The robot's power button and charging socket need a panel at the side of the deck, facing outward. Both have M16 x 1 barrels. The button has a bezel of 18 mm and a round nut of 19.5 mm, 8 mm deep, and its tags reach 31 mm behind the panel's front. The socket has a flange of 18.5 mm and a hexagon nut of 19 mm across flats.

Let the panel's front be y = 0 and the deck's top z = 0. The deck offers M3 clearance holes at x ±24, y 12, with nuts below; the screws go in from above, after button and socket are fitted. A circuit board begins at x -36.5. Students stab at the button, so allow 50 N. We make 1,000 a year, by laser and press brake.

One bend gives a panel and a foot. The sheet is 5052 aluminium, 2 mm thick, 60 mm wide and 37.5 mm high, which keeps 6.5 mm from the circuit board.

The two 16.4 mm holes are 25 mm apart, so the nuts, with radii of 9.8 and 11 mm, turn past each other. The holes' centres are 22.5 mm up, and both nuts clear the bend and the deck screws' heads. The barrels end at x ±20.5 and the button's deep nut at y 10, so a slim screwdriver still passes down to the screws at ±24.

A stab of 50 N bends the panel above the foot with 50 x 20.5 = 1,025 N·mm. Over 60 x 2 mm that is 1,025 / 40 = 26 MPa. The foot is 19 mm deep, which leaves metal behind the screws.

The top corners are cut off by 10 mm, so no sharp corner faces a hand. The panel is anodised and dyed blue.

The part in CadQuery (millimetres):

```python
"""Switch bracket. The panel's front is y = 0, and the foot runs to +y."""

import cadquery as cq

DECK_CORNER = 1
M3_CLEAR = 3.4
PANEL_W, PANEL_H, PANEL_T, PANEL_BEND_R, PANEL_FOOT, PANEL_CUT = 60, 37.5, 2, 2, 19, 10
PANEL_HOLE, PANEL_PITCH, PANEL_HOLE_H = 16.4, 25, 22.5
PANEL_SCREWS, PANEL_SCREW_Y = 48, 12

t = PANEL_T
bend = PANEL_BEND_R + t
panel = (
    cq.Workplane("YZ")
    .moveTo(0, PANEL_H)
    .lineTo(0, bend)
    .tangentArcPoint((bend, 0), relative=False)
    .lineTo(PANEL_FOOT, 0)
    .lineTo(PANEL_FOOT, t)
    .lineTo(bend, t)
    .tangentArcPoint((t, bend), relative=False)
    .lineTo(t, PANEL_H)
    .close()
    .extrude(PANEL_W / 2, both=True)
)
panel = panel.edges("|Y and >Z").chamfer(PANEL_CUT)
panel = panel.edges("|Z and >Y").fillet(DECK_CORNER)
panel = (
    panel.copyWorkplane(cq.Workplane("XY"))
    .pushPoints([(s * PANEL_SCREWS / 2, PANEL_SCREW_Y) for s in (-1, 1)])
    .circle(M3_CLEAR / 2)
    .cutBlind(t)
)
panel = (
    panel.copyWorkplane(cq.Workplane("XZ"))
    .pushPoints([(s * PANEL_PITCH / 2, PANEL_HOLE_H) for s in (-1, 1)])
    .circle(PANEL_HOLE / 2)
    .cutBlind(-t)
)

result = panel
```
